- Function: holds the stator and shaft bearings of a flooded thruster in the middle of its duct. Datum: z along the shaft, toward the propeller's end.
- Stator: bore 11 mm, outside 29, from z = −15 to 2, bonded on.
- Bearings: two plain bushes, 7 mm outside and 5 long, with flanges 11 x 1 mm. The rotor's thrust faces are at z = 5.1 and −27.1, with 0.1 mm of play at each. The lower one is a collar, which a set screw holds on a flat of the shaft.
- Propeller cup: 40 mm outside, turning, ends at z = −16.
- Duct: four pockets at 45 degrees to the lead, 7.3 mm wide, 45.15 mm from the axis, closed at z = −14. Radial 2.5 mm thread-forming screws at z = −18.5.
- Nose cone: 40 mm outside with a 35.3 mm recess, held by two 2.9 mm screws 13 mm either side of the axis, at right angles to the lead.
- Lead: 6 mm, leaves 11 mm off the axis and bends outward by 45 degrees inside the cone. Its way there is 7 mm wide, with a floor of 23 mm radius about a point 31.4 mm off the axis at z = −24.55, and has room for a tongue out to 17.3 mm from the axis and as far as z = −33.3. Pulls must not reach the winding.
- Load: 50 N either way, 0.5 N m; at peak 70 N, 0.7 N m. Sea water, 600 m.
- 160 a year.

Bearing tube, hub, arms and strain relief in one piece suit sintering in PA12. Printed bores are too rough for bushes, so both 7 mm seats are reamed in one pass, which also keeps them in line. Printed at 7 mm, the bore would leave the reamer nothing to cut, so the program draws it at 6.5 mm: even if it comes out 0.2 mm wide, 0.3 mm is left to ream.

The tube is 10.9 mm outside, for a bonded fit in the stator, and runs from z = −26 to 4. With the flanges on its ends that leaves the asked play. Sintering strays by about 0.2 mm, more than the 0.1 mm between tube and stator, so a thick tube is sanded until the stator slides on. The tube's length strays as much, which could take up all 0.2 mm of the rotor's play, so the collar is set on the shaft against a 0.2 mm feeler. A 14 mm shoulder sets the stator's height.

The hub is a 40 mm disc ending at z = −17, 1 mm short of the turning cup. A 35 mm register centres the nose cone.

Four arms, 4 mm thick and 7 deep, stand edge-on to the flow. At peak each takes 17.5 N of thrust, at most 25 mm out from the hub: 17.5 x 25 / 23 = 19 MPa, with 23 mm³ for the rounded section. That is under half of the 45 MPa or so that sintered PA12 bears. Their feet fill the duct's pockets.

Beside the 7 mm lead hole a tongue reaches into the cone. Tightening the cone pinches the lead against it, from 6 to 5.2 mm.

CAD program (CadQuery, mm):

```python
"""Stator base."""

import math
import cadquery as cq

SIDES = (1, -1)
PRINT_GAP = 0.3
PILOT = {2: 1.6, 2.2: 1.7, 2.5: 2, 2.9: 2.3}  # for thread-forming screws
EDGE = 0.5  # lead-in chamfers
LEAD_D = 6
LEAD_BEND = 3.4
LEAD_SQUEEZE = 0.8
HUB_D = 40
BASE_Z, REGISTER_D, REGISTER_H, ARM_T = (-26, -17), 35, 1.5, 4
FOOT_R, FOOT_W, FOOT_Z = (36.5, 45), 7, (-23, -14)
ARM_SCREW_Z = -18.5
STEM_D = 11
STEM_TOP = 4
STATOR_Z = (-15, 2)
BUSH_D = 7
REAMING = 0.5  # the bore is printed so much narrower, and reamed to the bushes' size
NOSE_SCREW_R, NOSE_SEAT_Z, LEAD_R, LEAD_TURN_Z, LEAD_TURN = 13, -32, 11, -33, 45
LEAD_WAY, TONGUE_R, TONGUE_L = LEAD_D + 1, 17, 7  # the nose screws pinch the lead between a tongue on the base and the floor of its bend in the cone


def half_section(points):
    """The section of a round piece, from (diameter, z) points."""
    return cq.Workplane("XZ").polyline([(d / 2, z) for d, z in points]).close()


ARM_ANGLES = (45, 135, 225, 315)
BEND_R, PINCH = LEAD_BEND * LEAD_D, LEAD_D - LEAD_SQUEEZE
BEND_AT = (LEAD_R + BEND_R, LEAD_TURN_Z + BEND_R * math.tan(math.radians(LEAD_TURN / 2)))  # the centre of the lead's bend: radius and z

low, high = BASE_Z
base = half_section([(0, low), (REGISTER_D, low), (REGISTER_D, low + REGISTER_H), (HUB_D, low + REGISTER_H), (HUB_D, high), (STEM_D + 3, high), (STEM_D + 3, STATOR_Z[0]),
                     (STEM_D - 0.1, STATOR_Z[0]), (STEM_D - 0.1, STEM_TOP - EDGE), (STEM_D - 1, STEM_TOP), (0, STEM_TOP)]).revolve(360, (0, 0, 0), (0, 1, 0))

arm_start, arm_end = HUB_D / 2 - 2, FOOT_R[0] + 1
arm_z = (low + REGISTER_H + high) / 2
arm_h = high - low - REGISTER_H - 0.5
foot = (
    cq.Workplane("YZ", origin=(FOOT_R[0], 0, sum(FOOT_Z) / 2))
    .rect(FOOT_W, FOOT_Z[1] - FOOT_Z[0])
    .extrude(FOOT_R[1] - FOOT_R[0])
)
arm_screw = cq.Workplane("YZ", origin=(FOOT_R[1], 0, ARM_SCREW_Z)).circle(PILOT[2.5] / 2).extrude(-7.5)
arm = (
    cq.Workplane("YZ", origin=(arm_start, 0, arm_z))
    .slot2D(arm_h, ARM_T, 90)
    .workplane(offset=arm_end - arm_start)
    .center(0, ARM_SCREW_Z - arm_z)
    .slot2D(arm_h, ARM_T, 90)
    .loft()
    .union(foot)
    .cut(arm_screw)
)
for angle in ARM_ANGLES:
    base = base.union(arm.rotate((0, 0, 0), (0, 0, 1), angle))

bores = (
    cq.Workplane("XY", origin=(0, 0, low))
    .circle((BUSH_D - REAMING) / 2)
    .moveTo(LEAD_R, 0)
    .circle(LEAD_WAY / 2)
    .extrude(STEM_TOP - low)
)
base = base.cut(bores)

# the tongue
bend = cq.Workplane("XZ").moveTo(*BEND_AT).circle(BEND_R - PINCH / 2).extrude(LEAD_WAY, both=True)
tongue = (
    cq.Workplane("XZ")
    .moveTo(TONGUE_R / 2, low - TONGUE_L / 2)
    .rect(TONGUE_R, TONGUE_L)
    .extrude(LEAD_WAY / 2 - PRINT_GAP, both=True)
    .intersect(bend)
)
base = base.union(tongue)

nose_screws = (
    cq.Workplane("XY", origin=(0, 0, NOSE_SEAT_Z))
    .pushPoints([(0, s * NOSE_SCREW_R) for s in SIDES])
    .circle(PILOT[2.9] / 2)
    .extrude(20)
)
result = base.cut(nose_screws)
```
